A toy's mist maker is a vibrating disc, 16 mm across and 0.6 thick, that sprays through a 3.2 mm mesh in its middle. Water stands behind it, sealed by a ring there; this piece holds the dry front side. Measured from the disc's middle plane, the seat's floor is 1.6 mm ahead, in a bore 18.4 mm across, and the rear ring meets this piece on that plane outside the disc's edge. Two 0.7 mm leads are soldered to the disc's front near the top, 1.6 mm apart, and leave through a notch in the bore's top, 5.8 mm wide. The disc works at about 110 kHz and must stay free to vibrate, yet be pressed back evenly on its seal. 100,000 a year, in constant damp.

The disc has to be pressed firmly enough to seal behind, yet softly enough to vibrate. Silicone does both and doesn't mind water. The ring is 1.9 mm thick from the middle plane, so the seat squeezes it by 0.3 mm, about a fifth of the 1.6 mm that lies on the disc.

It is 18 mm outside and 12 inside, with a recess 0.3 deep for its half of the disc's thickness. It therefore touches only the disc's outer 2 mm and leaves the mesh free.

The ring is open at the top by 3.2 mm, which lets both leads out without a pinch. It can be open because no water stands on this side. An ear at each end of the gap, 1.1 mm wide, fits the notch in the bore and keeps the gap at the leads. The piece is compression moulded with no undercut.

The part in build123d (millimetres):

```python
"""Disc cushion, drawn lying flat: z runs ahead from the disc's middle plane, and the top is at +y."""

import math
from functools import cache
from build123d import *

DRAFT = 1
DISC_D = 16
DISC_T = 0.6
SEAL_D = 18
SEAL_BORE = 12
SEAL_T = 1.9
LEAD_GAP, CUSHION_EAR = 3.2, 1.1  # the cushion before the disc is open at the top, for the leads; an ear at each end keys it


def slope(degrees):
    return math.tan(math.radians(degrees))


def oblong(x0, x1, y0, y1):
    return [(x0, y0), (x1, y0), (x1, y1), (x0, y1)]


def level(outline, z):
    return [(x, y, z) for x, y in outline]


def grown(outline, by):
    """A polygon with each side moved outward."""
    points = [Vector(*p) for p in outline]
    sense = math.copysign(1, sum(a.cross(b).Z for a, b in zip(points, points[1:] + points[:1])))
    normals = [(b - a).normalized().cross(Vector(0, 0, sense)) for a, b in zip(points, points[1:] + points[:1])]
    moved = [p + (m + n) * (by / (1 + m.dot(n))) for p, m, n in zip(points, normals[-1:] + normals, normals)]
    return [(p.X, p.Y) for p in moved]


def faceted(*rings):
    """A ruled loft through polygons, with flat facets wherever four corners lie in a plane."""
    rings = [[Vector(p) for p in ring] for ring in rings]
    faces = [Face(Wire.make_polygon(ring)) for ring in (rings[0], rings[-1])]
    for low, high in zip(rings, rings[1:]):
        for a, b, c, d in zip(low, low[1:] + low[:1], high[1:] + high[:1], high):
            flat = abs((c - a).cross(d - b).normalized().dot(b - a)) < 1e-8
            faces.append(Face(Wire.make_polygon([a, b, c, d])) if flat else Face.make_surface_from_curves(Edge.make_line(a, b), Edge.make_line(d, c)))
    return Solid(Shell(faces)).fix()


def prism(outline, z0, z1, draft=DRAFT):
    """A drafted extrusion: the outline lies at z0, and narrows toward z1."""
    return faceted(level(outline, z0), level(grown(outline, -abs(z1 - z0) * slope(draft)), z1))


def block(x0, x1, y0, y1, z0, z1):
    return prism(oblong(x0, x1, y0, y1), z0, z1, 0)


def with_mirror(*shapes):
    return [*shapes, *(shape.mirror(Plane.YZ) for shape in shapes)]


def revolved(profile):
    with BuildPart() as piece:
        with BuildSketch(Plane.XZ):
            Polygon(*profile, align=None)
        revolve(axis=Axis.Z)
    return piece.part


@cache
def make_disc_seal():
    r = DISC_D / 2
    return revolved([(r, 0), (SEAL_D / 2, 0), (SEAL_D / 2, SEAL_T - 0.5), (SEAL_D / 2 - 1, SEAL_T), (SEAL_BORE / 2 + 0.6, SEAL_T), (SEAL_BORE / 2, SEAL_T - 0.5), (SEAL_BORE / 2, DISC_T / 2), (r, DISC_T / 2)])


@cache
def make_disc_cushion():
    """It bears on the disc's dry front; the seal behind the disc is unbroken."""
    gap, r = LEAD_GAP / 2, SEAL_D / 2
    with BuildPart() as cushion:
        add(make_disc_seal())
        add(with_mirror(block(gap, gap + CUSHION_EAR, r - 0.8, r + 0.8, 0, SEAL_T - 0.5)))
        add(block(-gap, gap, 0, SEAL_D, -1, SEAL_T + 1), mode=Mode.SUBTRACT)
    return cushion.part


result = make_disc_cushion()
```
